A long ball screw runs along the front of a router's welded beam. Its far bearing housing needs a true face to stand on, and this part provides it. A travel switch sits on the same face.

Datum: the screw's axis, at the end of its thread; z outward along the screw, x across it.
- The beam's web is 76 mm behind the axis. The housing's sole must be 62 mm behind it.
- The sole is 110 mm wide, from z = -3 to 43, and is held by four M10 screws at x = ±43, z = 10 and 31.
- The switch, 18 x 36 mm, has M4 screws at x = 45, z = -67 and -43.
- An overrun pushes the housing outward with 6.3 kN at the axis.
- Ribs and tubes on the web leave room from z = -259 to 179 and x = ±160.

One per machine, 40 a year.

The gap between web and sole sets the finished thickness at 14 mm. What remains is to make that face true on a beam that moves as it is welded. So the pad is laser-cut from S235 with stock on its face, welded on, then milled and drilled with the beam clamped.

It is 140 mm square, from z = -90 to 50. That holds housing and switch on one face, cut in one pass, and leaves 15 mm beside the housing.

All threads go through the pad, but the web closes them behind. The M10 screws use 13 of the pad's 14 mm, so their core holes run on 6 mm into the 15 mm web, which gives the tap's lead room. The overrun tips the housing about its outer edge with 6.3 kN x 62 mm = 390 N m. The screws farther from that edge, at 33 mm, take 390,000 x 33 / (2 x (33² + 12²)) = 5.2 kN each, which 13 mm of M10 thread in mild steel holds easily.

The model, in FreeCAD:

```python
"""X tail pad."""

import FreeCAD as App
import Part
from FreeCAD import Vector

FRONT = Vector(0, -1, 0)


def span(size, middle=0):
    return middle - size / 2, middle + size / 2


def grid(xs, ys, zs):
    """All points with these coordinates; each is one number or several."""
    xs, ys, zs = (v if isinstance(v, (list, tuple)) else [v] for v in (xs, ys, zs))
    return [(x, y, z) for x in xs for y in ys for z in zs]


def moved(place, points):
    return [place.multVec(p) for p in points]


THREAD_L = {"X": 2560, "Y": 1500, "Z": 670}
CENTRE_H = 62
GROWTH = 1  # the far bearings of X slide so far each way; the screw grows 0.03 a kelvin
STAND_TOP = 48
STAND_SINK = 23
STAND_BOLT_X = 43
THRUST_BOLTS = grid(span(2 * STAND_BOLT_X), STAND_TOP - STAND_SINK, (-32, -11))
TURNED_ROUND = App.Placement(Vector(0, 0, 0), App.Rotation(Vector(0, 1, 0), 180))
FAR_HOUSING = TURNED_ROUND * App.Placement(Vector(0, 0, GROWTH), App.Rotation())
SWITCH_X = 45
SWITCH_HOLES = 24
SWITCH_AT = {"X": (60, 2505), "Y": (138, 1408), "Z": (50, 582)}  # along each screw; each trips between the range's end and the buffer
PAD_T = 14
X_PAD_W = 140
X_TAIL_PAD = (2470, 2610)


def block(x, y, z):
    return Part.makeBox(x[1] - x[0], y[1] - y[0], z[1] - z[0], Vector(x[0], y[0], z[0]))


def drill(shape, points, way, d, depth):
    return shape.cut([Part.makeCylinder(d / 2, depth, p, way) for p in points])


def switch_holes(axis):
    return [(SWITCH_X, -CENTRE_H, z + dz) for z in SWITCH_AT[axis] for dz in span(SWITCH_HOLES)]


def on_seat(points, along=0):
    """Where a bearing housing's screws meet its seat, in the ball screw's frame."""
    return [Vector(x, -CENTRE_H, z + along) for x, _, z in points]


plate = block(span(X_PAD_W), (-CENTRE_H - PAD_T, -CENTRE_H), [z - THREAD_L["X"] for z in X_TAIL_PAD])
plate = drill(plate, moved(FAR_HOUSING, on_seat(THRUST_BOLTS)), FRONT, 10, PAD_T)
plate = drill(plate, on_seat(switch_holes("X")[2:], -THREAD_L["X"]), FRONT, 4, PAD_T)

result = plate
Part.show(result)
```
